When power fails, people work a gate valve with this wheel, which needs up to an estimated 4.4 N·m; they may use 150 N, will force it with 180 N, and the valve may take 110 mm in the wheel's plane. Heights are from the pinion on which it rests: a cover with a 45 mm hole has its top at 5 mm, a 17.95 mm journal ends at 21.5 mm, and a 26 mm washer under a wing nut, 48 mm across, holds the wheel down at 24 mm until a 22 mm spring, 10 mm long when pressed, lifts it by 5.5 mm. The wheel carries two 4.95 mm drive pins on a 33 mm circle, their 6.5 mm heads resting at 7 mm, each under a 9 mm long spring and an M8x6 screw; 300 wheels a year are needed.

A 100 mm wheel leaves 5 mm each side of the space allowed, and asks 4.4/0.05 = 88 N of the hand. It is turned from 6061-T6, which keeps down the weight that the spring lifts, and is powder coated black, with its holes and the faces that meet pinion and washer masked: a coat of 0.06 mm or more on each wall would close the 0.05 mm of play on journal and pins.

The rim's underside is 14 mm above the cover, for the fingers. A 42 mm neck enters the cover's hole with 1.5 mm all round, and the wider hub starts 1 mm above the cover.

The top is dished 13 mm deep to bring the washer's seat down to 24 mm. The dish's floor is 60 mm wide, so the wing nut turns freely in it. From below, a 23 × 10 mm pocket takes the spring. The 18 mm bore above it still has 21.5 − 15.5 = 6 mm of journal when the wheel is lifted.

Forced, the wheel gives 180 × 0.05 = 9 N·m, taken as 10, so each pin carries 10/0.033 = 303 N. It slides in 7 mm of 5 mm bore, below a wider hole for head and spring, threaded M8 at the top.

The model, in OpenSCAD:

```openscad
// Handwheel.

$fn = 192;

CORE_8 = 6.8;
JOURNAL_D = 18;
JAW_GAP = 10;
JAWS = 4;
DOG_D = 5;
DOG_CIRCLE = 33;
DOG_GUIDE = 7;
WHEEL_D = 100;
WHEEL_H = 37;
RIM_H = 18;
RIM_R = 2;
HUB_D = 53;
HUB_FLARE_D = 70;
NECK_D = 42;
NECK_H = 6;
DISH_D = 80;
DISH_FLOOR_D = 60;
DISH_DEPTH = 13;
PLUG_D = 8;
PLUG_THREAD = 8;
CLUTCH_SPRING_L = 10;
SPRING_POCKET_D = 23;
eps = 0.01;

// n places on a circle of diameter d.
function circle_of(d, n, start = 0) =
    [for (i = [0 : n - 1]) let (a = start + 360 * i / n) d / 2 * [cos(a), sin(a)]];

// Points of an arc about c, from angle a0 to a1.
function arc(c, r, a0, a1, n = 24) =
    [for (i = [0 : n]) let (a = a0 + (a1 - a0) * i / n) c + r * [cos(a), sin(a)]];

DOGS = circle_of(DOG_CIRCLE, 2, 180 / JAWS + asin((JAW_GAP - DOG_D) / DOG_CIRCLE));  // each pin against a jaw of the clutch below the pinion

under = WHEEL_H - RIM_H;
floor_z = WHEEL_H - DISH_DEPTH;

// Hollow flare from the hub to the underside of the rim
flare_a = [HUB_D / 2, NECK_H];
flare_b = [HUB_FLARE_D / 2, under];
chord = flare_b - flare_a;
flare_c = (flare_a + flare_b) / 2
    + sqrt(pow(RIM_H, 2) - pow(norm(chord) / 2, 2)) * [chord[1], -chord[0]] / norm(chord);
flare_a0 = atan2(flare_a[1] - flare_c[1], flare_a[0] - flare_c[0]);
flare_a1 = atan2(flare_b[1] - flare_c[1], flare_b[0] - flare_c[0]);

module profile() {
    polygon(concat(
        arc([WHEEL_D / 2 - RIM_R, under + RIM_R], RIM_R, -90, 0),
        arc([WHEEL_D / 2 - RIM_R, WHEEL_H - RIM_R], RIM_R, 0, 90),
        [
            [DISH_D / 2, WHEEL_H],
            [DISH_FLOOR_D / 2, floor_z],
            [0, floor_z],
            [0, 0],
            [NECK_D / 2, 0],
            [NECK_D / 2, NECK_H]
        ],
        arc(flare_c, RIM_H, flare_a0, flare_a1, 48)
    ));
}

module dog_hole() {
    translate([0, 0, -eps])
        cylinder(d = DOG_D, h = floor_z + 2 * eps);
    translate([0, 0, DOG_GUIDE])
        cylinder(d = CORE_8, h = floor_z - DOG_GUIDE + eps);
    translate([0, 0, floor_z - PLUG_THREAD])
        cylinder(d = PLUG_D, h = PLUG_THREAD + eps);
}

difference() {
    rotate_extrude() profile();

    translate([0, 0, -eps])
        cylinder(d = JOURNAL_D, h = floor_z + 2 * eps);
    translate([0, 0, -eps])
        cylinder(d = SPRING_POCKET_D, h = CLUTCH_SPRING_L + eps);

    for (p = DOGS)
        translate([p[0], p[1], 0]) dog_hole();
}
```
